Inside a push-in outlet for 6 mm tube (±0.1 mm), one small ring has to hold the rubber seal down and guide the tube into it.

All heights are from the shoulder in the cartridge, positive toward the tube's entry.

- Cartridge: 11.45 mm bore above the shoulder. Below it, a 9.2 mm bore goes down to -3.6.
- Seal: stands on that floor. Its heel is 0.8 mm wide and 2.4 mm high, and must be pressed to 2.0 mm.
- Claw ring: a flat steel ring at 2.4, 11.2 mm outside and 10.3 mm inside. Six claws, 0.1 mm thick and 2.6 mm wide at the root, run flat from it to 9.8 mm across, then bend down on a 0.4 mm inside radius and slope inward at 55°. They bend outward when a tube enters or is released, and must stay free to do so.

At 0.9 MPa proof the air pushes on the seal between tube and bore, which loads your ring outward with 34 N. Dry air, -10 to 50 °C. Tubes are changed by hand, without tools. We need 20,000 a year.

Two jobs set this shape: a foot that presses the seal and a funnel that leads the tube. Acetal suits both, since tube slides over it easily and it moulds cleanly in small sections.

The nose is 9 mm across and reaches 1.6 mm below the shoulder. This leaves the seal's heel 2.0 mm of height, so it is squeezed by 17%. The 11.2 mm rim rests on the shoulder and fills the 2.4 mm up to the claw ring, which therefore takes the 34 N from the air.

Inside, a first cone narrows from 10.2 to 7.4 mm and leaves the claws room to bend outward. At both sides of each claw the bend starts 10.14 mm across, so the mouth ends under the claws' flat roots. The edge of a 9.6 mm mouth would lie under the bend there, where the claw has already dropped 0.11 mm, and the two would collide. A second cone then closes to a 6.25 mm bore, which lets even a 6.1 mm tube through and centres it before it meets the seal.

The mould's gate sits on a flat, 0.3 mm deep, in the rim. Its stub has 0.4 mm to the cartridge's bore there, whereas the round rim leaves only 0.12 mm. With the 10.2 mm mouth, a flat 0.5 mm deep would leave no rim at the top edge; this one keeps 0.2 mm there.

CAD program (OpenSCAD, mm):

```openscad
// Back ring. Heights count from 0.2 mm below the cartridge's shoulder, positive toward the tube's entry.

$fn = 96;

TUBE_BORE = 6.25;
LIP_AT = -3.4;
BACK_RING_AT = 0.2;
CLAW_AT = 2.6;
RING_D = 11.2;
GATE_FLAT_Y = RING_D / 2 - 0.3;  // on the back ring's rim
LIP_SEAT_D = 9.2;
LIP_ROOM = 2;
CLAW_ROOT = 4.9;

eps = 0.01;

bore = TUBE_BORE / 2;
nose = LIP_SEAT_D / 2 - 0.1;
foot = LIP_AT + LIP_ROOM;

module back_ring() {
    difference() {
        rotate_extrude()
            polygon([
                [bore, foot],
                [nose, foot],
                [nose, BACK_RING_AT],
                [RING_D / 2, BACK_RING_AT],
                [RING_D / 2, CLAW_AT],
                [CLAW_ROOT + 0.2, CLAW_AT],  // under the claws' flat roots, clear of their bends
                [nose - 0.8, BACK_RING_AT],
                [nose - 0.85, foot + 1],
                [bore, foot + 0.2]
            ]);

        // this flat keeps the gate's vestige off the cartridge's bore
        translate([-RING_D / 2, GATE_FLAT_Y, BACK_RING_AT - eps])
            cube([RING_D, RING_D / 2, CLAW_AT - BACK_RING_AT + 2 * eps]);
    }
}

back_ring();
```
